Seat for a rubber spring on the front axle of a 780 kg vehicle.

The axle is a 50 mm square steel tube lying across the vehicle. Datum: the middle of its top face, 230 mm from the vehicle's centre; one seat goes on each side. On the seat lie a 10 mm steel arm and then a rubber block, 112 mm long fore and aft and 50 wide. M10 screws come up from below, 40 mm ahead of the datum and 40 behind, through the seat and the arm into the block. Their heads are 16 mm across and must clear the axle tube.

A wheel carries 1.72 kN standing. The wheels stand 200 mm further out than the springs, so when one wheel takes double in a shock, its spring presses with 4.2 kN. Road spray. We need 200 a year.

The spring is 112 mm long and the axle only 50 wide, so the seat has to bridge out to both sides. A flat plate does it: S235, 120 x 50 x 8 mm, laser-cut with 6 mm corners and welded to the tube along its edges. Seat and axle are painted after welding, against the spray.

The overhang sets the thickness. Of 4.2 kN, the 31 mm of spring beyond the tube carries 31/112, or 1,163 N, at a mean of 15.5 mm. That is 18 N m on 533 mm³, or 34 MPa, even without help from the arm above.

Two 11 mm holes, 80 mm apart, give the M10 screws 1 mm to find the block's threads. The screw heads end 32 mm from the middle and the tube at 25, so they clear it by 7 mm.

The model, in build123d:

```python
"""Axle pad. x points forward; z = 0 is the pad's top face, 8 above the datum on the tube."""

import math
from build123d import *

SIDES = (-1, 1)  # behind, ahead
SPRING_BOLT = 40
CUT = Mode.SUBTRACT
Z = Vector(0, 0, 1)
CLEAR = {3: 3.4, 4: 4.5, 5: 5.5, 6: 6.6, 8: 9, 10: 11, 12: 13}


def rounded(corners, inset=0, closed=True):
    """Lines and arcs through corners (u, v, radius), moved to their left by inset."""
    points, ends, edges = [Vector(c[0], c[1]) for c in corners], [], []
    for k, (point, corner) in enumerate(zip(points, corners)):
        come, go = (point - points[k - 1]).normalized(), (points[(k + 1) % len(points)] - point).normalized()
        if not closed:
            come, go = go if k == 0 else come, come if k == len(points) - 1 else go
        turn = math.atan2(come.cross(go).Z, come.dot(go))
        left = Z.cross(come + go).normalized()
        point = point + left * (inset / math.cos(turn / 2))
        radius = corner[2] - inset * math.copysign(1, turn) if len(corner) > 2 else 0
        reach = radius * abs(math.tan(turn / 2))
        ends.append((point - come * reach, point + left * math.copysign(radius / math.cos(turn / 2) - radius, turn), point + go * reach))
    for k, (start, middle, end) in enumerate(ends):
        if (end - start).length > 1e-6:
            edges.append(Edge.make_three_point_arc(start, middle, end))
        following = ends[(k + 1) % len(ends)][0]
        if (closed or k < len(ends) - 1) and (following - end).length > 1e-6:
            edges.append(Edge.make_line(end, following))
    return edges


def outline(corners, inset=0, z=0):
    """The face inside corners, which run anticlockwise."""
    return Face(Wire(rounded(corners, inset))).translate((0, 0, z))


def oblong(u0, u1, v0, v1, radius=0):
    return [(u, v, radius)[:3 if radius else 2] for u, v in ((u0, v0), (u1, v0), (u1, v1), (u0, v1))]


def prism(face, z0, z1, mode=Mode.ADD, plane=Plane.XY):
    """Extrudes a face, or the outline of corners, from z0 to z1 of a plane."""
    face = outline(face) if isinstance(face, list) else face
    extrude(plane.offset(z0) * face, z1 - z0, dir=plane.z_dir, mode=mode)


def block(x0, x1, y0, y1, z0, z1, radius=0, mode=Mode.ADD):
    prism(oblong(x0, x1, y0, y1, radius), z0, z1, mode)


def boss(d, z0, z1, places=((0, 0),), plane=Plane.XY, mode=Mode.ADD):
    """Extrudes circles from z0 to z1 of a plane."""
    with BuildSketch(plane.offset(z0)) as circles:
        with Locations(*places):
            Circle(d / 2)
    extrude(circles.sketch, z1 - z0, dir=plane.z_dir, mode=mode)


def holes(d, places=((0, 0),), z0=-2000, z1=2000, plane=Plane.XY):
    boss(d, z0, z1, places, plane, CUT)


with BuildPart() as part:
    block(-60, 60, -25, 25, -8, 0, 6)
    holes(CLEAR[10], [(s * SPRING_BOLT, 0) for s in SIDES])

result = part.part
```
